This is the body of a 2 mL cryovial, 10 million a year, frozen to -196 °C in the vapour above liquid nitrogen (not in the liquid, which can seep in and burst it on thawing), autoclaved with the cap loosened, irradiated and filled with DMSO samples; it must stand alone, show fills from 0.5 mL, drain to an 8 mm pipette tip and bear 95 kPa. From the bench up, its polypropylene cap has a groove root at 47.8 mm for the rim, between diameters 9.25 and 10.79; a plug seat of 9.60 at 44.8; a smooth bore of 10.82 at 47.3, widening downward 2 degrees a side; a right-hand, single-start thread of 2 mm pitch with 15 degree flanks, root 11.9 and crest 11.0, from 39.2 to 44.5; and its edge at 37.2. Sealing diameters hold ±0.05 mm; closing torque reaches 300 N mm. Below are a rack's 12.5 mm well and eight-sided socket, 5 mm deep for 10.7 mm flats, and a 9.1 mm snap-in code insert, a cup 1.9 mm high that sits round the well's tip.

Polypropylene matches the cap's shrinkage and bears DMSO and the autoclave. It must be a medical grade stabilised against radiation, as plain polypropylene turns brittle when irradiated. Injection moulding forms the thread, marks and foot in one shot.

The bore is 9.45 mm at the plug seat, so 0.05 mm of press remains with both diameters at their limits. Two 10.9 mm crush rings press in the cap's smooth bore yet pass its 11.0 mm thread crests. The upper presses by 0.08 mm on the diameter and the lower by 0.03 mm; with the smallest rings in the widest bore both stand clear, by 0.02 and 0.07 mm, and the plug seals alone. The neck thread, 10.75 to 11.7 mm, leaves at least 0.65 mm of wall.

An 80 degree cone gathers the last drop. The eight-sided skirt round it stands on the bench and takes the cap's torque in the rack; inside, four beads and four webs hold the insert. A flange, 1.0 mm below the cap's edge, keeps fingers off the thread without stopping the cap.

The barrel wall is about 1.4 mm, with 0.5 degrees of draft in the bore. Engraved marks sit at the levels worked out from that taper. The gate is under the cone's tip, in a dimple clear of the standing face.

The model, in CadQuery:

```python
"""Tube."""

import cadquery as cq
from math import cos, pi, radians, sin, tan

HEIGHT = 49.0  # cryovial standard: 48 to 49 high, body to 12.4, cap to 13.5
DRAFT = 0.5
ROOT_R = 0.25  # inside corners
LEAD_H, LEAD_ANGLE = 0.5, 30  # lead-in at the skirt's foot and in the cap's mouth
CAP_H = 11.8
CAP_ROOF = 1.2
CAP_Z = HEIGHT - CAP_H
CAP_DEPTH = CAP_H - CAP_ROOF
PITCH, TURNS = 2.0, 2.5
THREAD_D = 11.8
NECK_D = 10.75
THREAD_START = 2.0
THREAD_L = TURNS * PITCH
THREAD_Z = CAP_Z + THREAD_START
RIM_Z = CAP_Z + CAP_DEPTH
RIM_D, MOUTH_D, RIM_R = 10.7, 9.5, 0.1
BAND_H = 2.6  # the plain band under the rim, and the cap's smooth bore round it
FLANGE_D, FLANGE_H, FLANGE_GAP, FLANGE_EDGE_R = 13.5, 1.1, 1.0, 0.15
BARREL_D, BARREL_FOOT_D = 12.0, 11.7
FLANGE_Z = CAP_Z - FLANGE_GAP - FLANGE_H
BAND_Z = RIM_Z - BAND_H
WELL_Z, WELL_HALF_ANGLE, WELL_TIP_R, WELL_WALL = 6.9, 40, 1.5, 1.1
WELL_BLEND_R = 1.5
DIMPLE_D, DIMPLE_ANGLE = 1.2, 118  # recess for the gate, under the tip
WELL_R = MOUTH_D / 2 - (RIM_Z - WELL_Z) * tan(radians(DRAFT))
WELL_DEPTH = WELL_R / tan(radians(WELL_HALF_ANGLE))
WELL_CENTRE_Z = WELL_Z - WELL_DEPTH + WELL_TIP_R / sin(radians(WELL_HALF_ANGLE))
TIP_Z = WELL_CENTRE_Z - WELL_TIP_R - WELL_WALL
SKIRT_H, FLATS, SKIRT_AF, SKIRT_CORNER_R, SKIRT_TURN = 5.6, 8, 10.7, 0.8, 45
SHOULDER_H = 0.6  # the barrel runs into the flats at 45 degrees
SKIRT_BORE_D = 9.2
SKIRT_BORE_H = 4.6
BEADS, BEAD_Z, BEAD_R, BEAD_H, BEAD_ARC = 4, 0.9, 0.3, 0.15, 24
WEB_Z, WEB_W = 3.1, 0.5
MARKS_ML = (0.5, 0.75, 1.0, 1.25, 1.5, 1.8)
MARK_R, MARK_DEPTH, MARK_ARC, FILL_ARC = 0.25, 0.08, 20, 35
RING_D, RING_R, RING_DROPS = 10.9, 0.3, (0.5, 1.2)  # crest, section and places under the rim


def lean(length, angle=DRAFT):
    return length * tan(radians(angle))


def level(ml):
    """Height of that much liquid in the conical well and the tapered bore."""
    in_bore = 1000 * ml - pi * WELL_R**2 * WELL_DEPTH / 3
    radius = (WELL_R**3 + 3 * in_bore * lean(1) / pi) ** (1 / 3)
    return WELL_Z + (radius - WELL_R) / lean(1)


def barrel_radius(z):
    return (BARREL_FOOT_D + (BARREL_D - BARREL_FOOT_D) * (z - SKIRT_H) / (FLANGE_Z - SKIRT_H)) / 2


def corners(*points):
    """Filter for the round edges at these (radius, height) corners of a turned profile."""
    return lambda edge: edge.geomType() == "CIRCLE" and any(
        abs(edge.radius() - r) < 1e-3 and abs(edge.Center().z - z) < 1e-3 for r, z in points
    )


def on_tip(radius, angle):
    """Point on an arc round the well's tip, at that angle from its lowest point."""
    return radius * sin(radians(angle)), WELL_CENTRE_Z - radius * cos(radians(angle))


def skirt_section(z, inset):
    """Outline of the skirt at a height, drawn in from its full size."""
    return (
        cq.Sketch()
        .regularPolygon((SKIRT_AF / 2 - inset) / cos(pi / FLATS), FLATS, SKIRT_TURN)
        .vertices()
        .fillet(SKIRT_CORNER_R - inset)
        .moved(cq.Location(cq.Vector(0, 0, z)))
    )


flange_top = FLANGE_Z + FLANGE_H
shoulder_z = SKIRT_H - SHOULDER_H
run_out = (THREAD_D - NECK_D) / 2
under_thread, over_thread = (NECK_D / 2, THREAD_Z - run_out), (NECK_D / 2, THREAD_Z + THREAD_L + run_out)
cone_slope = 90 - WELL_HALF_ANGLE

# shoulder, barrel, flange, neck, thread, band and crush rings
tube = (
    cq.Workplane("XZ")
    .polyline([
        (0, shoulder_z), (BARREL_FOOT_D / 2 - SHOULDER_H, shoulder_z), (BARREL_FOOT_D / 2, SKIRT_H),
        (BARREL_D / 2, FLANGE_Z), (FLANGE_D / 2, FLANGE_Z), (FLANGE_D / 2, flange_top), (NECK_D / 2, flange_top),
        under_thread, (THREAD_D / 2, THREAD_Z), (THREAD_D / 2, THREAD_Z + THREAD_L), over_thread,
        (NECK_D / 2, BAND_Z), (RIM_D / 2, RIM_Z), (0, RIM_Z),
    ])
    .close()
    .revolve()
)
tube = tube.edges().filter(corners((FLANGE_D / 2, FLANGE_Z), (FLANGE_D / 2, flange_top))).fillet(FLANGE_EDGE_R)
tube = (
    tube.edges()
    .filter(corners((BARREL_D / 2, FLANGE_Z), (NECK_D / 2, flange_top), under_thread, over_thread))
    .fillet(ROOT_R)
)
for drop in RING_DROPS:
    tube = tube.union(cq.Workplane("XZ").moveTo(RING_D / 2 - RING_R, RIM_Z - drop).circle(RING_R).revolve())

# eight-sided skirt and its lead-in
foot_inset = lean(SKIRT_H - LEAD_H)
skirt = (
    cq.Workplane("XY")
    .placeSketch(
        skirt_section(SKIRT_H, 0),
        skirt_section(LEAD_H, foot_inset),
        skirt_section(0, foot_inset + lean(LEAD_H, LEAD_ANGLE)),
    )
    .loft(ruled=True)
)
tube = tube.union(skirt)

# hollow of the skirt, round the outside of the well
outer_tip_r = WELL_TIP_R + WELL_WALL
cone_x, cone_z = on_tip(outer_tip_r, cone_slope)
hollow = (
    cq.Workplane("XZ")
    .moveTo(0, TIP_Z)
    .threePointArc(on_tip(outer_tip_r, cone_slope / 2), (cone_x, cone_z))
    .lineTo(cone_x + lean(SKIRT_BORE_H - cone_z, WELL_HALF_ANGLE), SKIRT_BORE_H)
    .lineTo(SKIRT_BORE_D / 2 - lean(SKIRT_BORE_H), SKIRT_BORE_H)
    .lineTo(SKIRT_BORE_D / 2, 0)
    .lineTo(0, 0)
    .close()
    .revolve()
    .edges(">Z")
    .fillet(ROOT_R)
)
tube = tube.cut(hollow)

# gate dimple
dimple = (
    cq.Workplane("XZ")
    .polyline([(0, TIP_Z), (DIMPLE_D / 2, TIP_Z), (0, TIP_Z + lean(DIMPLE_D / 2, 90 - DIMPLE_ANGLE / 2))])
    .close()
    .revolve()
)
tube = tube.cut(dimple)

# webs from the well to the skirt, midway between the beads
web = cq.Workplane("XY", origin=(0, 0, WEB_Z)).rect((SKIRT_BORE_D + SKIRT_AF) / 2, WEB_W).extrude(SKIRT_H - WEB_Z)
for k in range(BEADS // 2):
    tube = tube.union(web.rotate((0, 0, 0), (0, 0, 1), SKIRT_TURN + (k + 0.5) * 360 / BEADS))

# snap beads
bead = cq.Workplane("XZ").moveTo(SKIRT_BORE_D / 2 - BEAD_H + BEAD_R, BEAD_Z).circle(BEAD_R).revolve(BEAD_ARC)
for k in range(BEADS):
    tube = tube.union(bead.rotate((0, 0, 0), (0, 0, 1), SKIRT_TURN + k * 360 / BEADS - BEAD_ARC / 2))

# well and bore
bore = (
    cq.Workplane("XZ")
    .moveTo(0, WELL_CENTRE_Z - WELL_TIP_R)
    .threePointArc(on_tip(WELL_TIP_R, cone_slope / 2), on_tip(WELL_TIP_R, cone_slope))
    .lineTo(WELL_R, WELL_Z)
    .lineTo(MOUTH_D / 2, RIM_Z)
    .lineTo(0, RIM_Z)
    .close()
    .revolve()
)
bore = bore.edges().filter(corners((WELL_R, WELL_Z))).fillet(WELL_BLEND_R)
tube = tube.cut(bore)
tube = tube.faces(">Z").edges().fillet(RIM_R)

# graduation: shallow grooves with a round floor
for ml in MARKS_ML:
    mark = (
        cq.Workplane("XZ")
        .moveTo(barrel_radius(level(ml)) - MARK_DEPTH + MARK_R, level(ml))
        .circle(MARK_R)
        .revolve(FILL_ARC if ml == MARKS_ML[-1] else MARK_ARC)
    )
    tube = tube.cut(mark)

result = tube
```
